Two equal links, one on each side of a robot thumb, tie a pivot on the thumb's root to a pivot 64.7 mm away on its middle segment, and so make the thumb bend at its base. Each pulls with up to 806 N and runs in a gap 1.7 mm wide between the root block and the thumb's cheek. At the root both must hold fast on a shared 3 mm pin that turns in bushes; at the far end they turn on a fixed 3 mm pin. That makes 1,000 a year, partly in view, in dry air.

With a 1.7 mm gap, the link can only be a flat strip. I choose 1.5 mm, which leaves 0.1 mm on each side, and cut it by laser from 301 spring steel.

The two ends differ in their holes. The root's is reamed to 2.98 mm, a press fit closer than the laser can cut, so both bars and their pin move as one frame. The far hole is reamed to 3.05 mm and turns freely.

The eyes have a radius of 3 mm and the strip between them is 4 mm wide. The smallest section is beside the running hole: (6 - 3.05) × 1.5 = 4.4 mm², so 806 N gives 182 MPa. The strip itself sees 134 MPa. Hard 301 bears several times that, and the bar stays stiff enough to set the thumb's angle.

Fillets of 2 mm lead from strip to eye, so no sharp corner starts a crack. The bars are blackened because they can be seen.

The model, in CadQuery:

```python
"""Thumb bar."""

import math
import cadquery as cq

PIN = 3  # pivots
PLAY = 0.05  # running holes are reamed this much over their pin
TIGHT = 0.02  # a shaft is this much larger than the hole that it is pressed into
PIN_FIT = PIN - TIGHT
EYE_R = 3
THUMB_BASE = (15.3, 35.3)  # from the swing axis
THUMB_BAR_ROOT = (4.6, 40.6)
THUMB_LEAN = 45
THUMB_MIDDLE = (-11, 57.6)  # the middle joint, from the base joint, across and along the first segment
THUMB_ROD = (10.9, -8.4)  # the bar's far pivot, from the middle joint
THUMB_BAR_T = 1.5
THUMB_BAR_W = 4
THUMB_BAR_HOLES = (PIN_FIT, PIN + PLAY)


def turned(p, angle):
    c, s = math.cos(math.radians(angle)), math.sin(math.radians(angle))
    return (p[0] * c - p[1] * s, p[0] * s + p[1] * c)


def plus(p, q):
    return (p[0] + q[0], p[1] + q[1])


MIDDLE_AT = plus(THUMB_BASE, turned(THUMB_MIDDLE, -THUMB_LEAN))
ROD_AT = plus(MIDDLE_AT, THUMB_ROD)
THUMB_BAR = math.dist(THUMB_BAR_ROOT, ROD_AT)

length = THUMB_BAR
thick = THUMB_BAR_T
wide = THUMB_BAR_W
holes = THUMB_BAR_HOLES

bar = (
    cq.Workplane("XY")
    .moveTo(0, length / 2)
    .rect(wide, length)
    .extrude(thick)
    .pushPoints([(0, 0), (0, length)])
    .circle(EYE_R)
    .extrude(thick)
    .edges("|Z")
    .filter(lambda e: abs(abs(e.Center().x) - wide / 2) < 0.01)
    .fillet(2)
)
for y, d in zip((0, length), holes):
    bar = bar.faces(">Z").workplane(origin=(0, y, 0)).hole(d)

result = bar
```
